A small quadcopter shows its heading by two lit eyes. Please design the left window, 200,000 a year.

Use the facet's axes: x along the canopy's edge, y down the facet, z into the body, with z 0 the outer surface; mm.

The body has a rebate 1.1 deep with corners at (2, 4.6), (7.9, 6.7) and (18.6, 2). Its ends run up toward (−0.7, −5) and (21.6, −5). A ledge 1 wide supports the window from behind. The canopy's underside closes the top: it crosses z 0 at y 1.15 and climbs at 20° toward the inside.

A 3 mm lamp flashes red and blue behind it. The window should read as an eye from a few metres, sit flush at its edges, and stay in after a 1 m drop.

The light must pass and the outline is an odd five-sided plate, so I mould it in translucent PS, which copies a polished tool well and is cheap.

The plate is 1.1 mm thick, so it sits flush in its rebate. I leave 0.12 mm all round at the back, enough to drop it in without trimming. Its top edge is bevelled at the canopy's own 20°, again with 0.12 mm. The inner side therefore stands higher than the outer, and once the canopy is on, the top edge is caught behind it. That doesn't hold the lower edges: with the play all round, the window could still tip out bottom first. So it is glued to the ledge before the canopy goes on. It weighs under 0.1 g, and a thin line of glue is enough.

To make it look like an eye, a pupil stands 0.25 mm proud between x 3.4 and 12, with flanks at 50° to the face, which catch the light. It is on the outer face only. The back stays flat on the ledge, and the piece draws from a plain two-plate mould. Square edges would drag along the polished steel as it comes out, so the four without a bevel have 1° of draft. They narrow toward the outer face, as the bevel does, by 0.02 mm over the thickness. That makes the gap beside them 0.14 mm at the face.

The model, in FreeCAD:

```python
"""Left eye."""

import FreeCAD as App
import Part
from FreeCAD import Vector
from math import radians, tan

DRAFT = 1.0
CANOPY_T = 1.15
BROW = (6.4, -38, 24.4)
SHOULDER = (17.3, -22, 30.4)
WAIST = (12.2, -7.8, 31.1)
CHEEKBONE = (12.4, -34.9, 20.2)  # with BROW and SHOULDER it sets the eye's facet
EYE = [(-0.7, -5), (2, 4.6), (7.9, 6.7), (18.6, 2), (21.6, -5)]  # along the canopy's edge, and down from it
PUPIL = [(3.4, 2.2), (4, 4.2), (7.8, 5.6), (11.4, 3.9), (12, 2.2)]
LENS_T = 1.1
LENS_PLAY = 0.12
PUPIL_DEPTH = 0.25


def grown(points, by):
    """A polygon with every side moved outward."""
    sides = list(zip(points, [*points[1:], points[0]]))
    hand = 1 if sum(a[0] * b[1] - a[1] * b[0] for a, b in sides) > 0 else -1
    out = [Vector(b[1] - a[1], a[0] - b[0], 0).normalize() * hand for a, b in sides]
    moved = [Vector(*p, 0) + (out[k - 1] + out[k]) * (by / (1 + out[k - 1].dot(out[k]))) for k, p in enumerate(points)]
    return [(p.x, p.y) for p in moved]


def prism(points, z0, z1, draft=DRAFT):
    """A polygon at z0 that narrows toward z1 by the draft."""
    far = grown(points, -abs(z1 - z0) * tan(radians(draft)))
    rings = [[Vector(*p, z) for p in ring] for ring, z in ((points, z0), (far, z1))]
    sides = [[rings[0][k - 1], rings[0][k], rings[1][k], rings[1][k - 1]] for k in range(len(points))]
    faces = [Part.Face(Part.makePolygon([*corners, corners[0]])) for corners in (*rings, *sides)]
    return Part.Solid(Part.Shell(faces))


def eye_plane(side=1):
    """On the left (1) or right eye's facet: x along the canopy's edge, y down the facet, z into the body."""
    brow, shoulder, cheekbone = (Vector(side * x, y, z) for x, y, z in (BROW, SHOULDER, CHEEKBONE))
    along = (shoulder - brow) * side
    inward = along.cross(cheekbone - brow)
    return App.Placement(brow, App.Rotation(along, inward.cross(along), inward, "ZXY"))


def shoulder_plane():
    normal = (Vector(*SHOULDER) - Vector(*BROW)).cross(Vector(*WAIST) - Vector(*BROW))
    return App.Placement(Vector(*BROW), App.Rotation(Vector(0, 0, 1), normal))


def make_left_eye():
    """In the facet's own axes: z points into the body."""
    # The plate narrows from its back to its outer face, so that it leaves the mould
    lens = prism(grown(EYE, -LENS_PLAY), LENS_T, 0)
    # The raised middle of the lens
    lens = lens.fuse(prism(PUPIL, 0, -PUPIL_DEPTH, 40)).removeSplitter()
    # Its top edge is bevelled to lie under the canopy, which holds that edge in; glue on the ledge holds the rest
    canopy = Part.makeBox(100, 100, 50, Vector(-50, -50, 0))
    lowered = App.Placement(Vector(0, 0, -CANOPY_T - LENS_PLAY), App.Rotation())
    canopy.Placement = eye_plane().inverse() * lowered * shoulder_plane()
    return lens.cut(canopy)


result = make_left_eye()
Part.show(result)
```
